Each rear castor of a load-carrying robot bolts to a 10 mm steel pad, which a web carries on its inner side only; this part carries the outer side, with its inner face 41 mm out from the web. Measured back from the drive axle and up from the floor, the pad spans 307.5 to 392.5 and its top is at 112. A base plate lies below with its top at 38, and a lift plate above with its underside at 186, ending at 325. The castor is centred at 350 and trails 25 mm; its wheels sweep a 70 mm radius up to a height of 75, in a well of 77 mm radius in the base plate. On an uneven floor one castor may take 4.5 kN, nearly all of it here when the wheels trail outward. All neighbours are weldable steel, and 400 are needed a year.

With the pad held on one side only, the castor's load would twist the web, so a second upright plate shares it. It is laser-cut from 8 mm S355 and welded to base plate, lift plate and pad.

The foot is 40 mm long and ends at 263, 10 mm before the castor's well. From there the edge rises to 90, slopes back and reaches the level of the pad's top at 285. The lower edge then follows the pad to 384.5, so nearly its whole length can be welded.

The arm is deepest where it leaves the lift plate. At 315 it is 74 mm high, and even the whole 4.5 kN acting 60 mm further back gives 270 N m, or 37 MPa. Beyond that it tapers to 20 mm at the tail, and the stress stays at or under 40 MPa.

CAD program (CadQuery, mm):

```python
"""Castor stay. It stands outside the web, so that the rear castor's pad is carried on both sides.
Drawn flat: x runs back from the drive axle, and y up from the floor."""

import cadquery as cq

CLEARANCE = 30
BASE_T = 8
PLATE_T = 10
LIFT_Z = 195
LIFT_T = PLATE_T - 1
BASE_Z = CLEARANCE + BASE_T
UNDER_Z = LIFT_Z - LIFT_T
WELL_R = 77
LIFT_PLATE = (610, 650)
CASTOR_Y = 350
CASTOR_H = 102
CASTOR_PLATE = (100, 85, 5)
PAD_TOP = CASTOR_H + PLATE_T
WEB_FOOT, WEB_NOSE, WEB_TAIL, STAY_W = CASTOR_Y - WELL_R - 10, LIFT_PLATE[1] / 2 - 10, CASTOR_Y + CASTOR_PLATE[1] / 2 - 8, 40
WEB_END = [(WEB_FOOT, BASE_Z), (WEB_FOOT, 90), (WEB_FOOT + 22, PAD_TOP), (WEB_TAIL, PAD_TOP), (WEB_TAIL, PAD_TOP + 20), (WEB_NOSE, UNDER_Z)]

stay = (
    cq.Workplane("XY")
    .polyline([(WEB_FOOT - STAY_W, BASE_Z), *WEB_END, (WEB_FOOT - STAY_W, UNDER_Z)])
    .close()
    .extrude(BASE_T)
)

result = stay
```
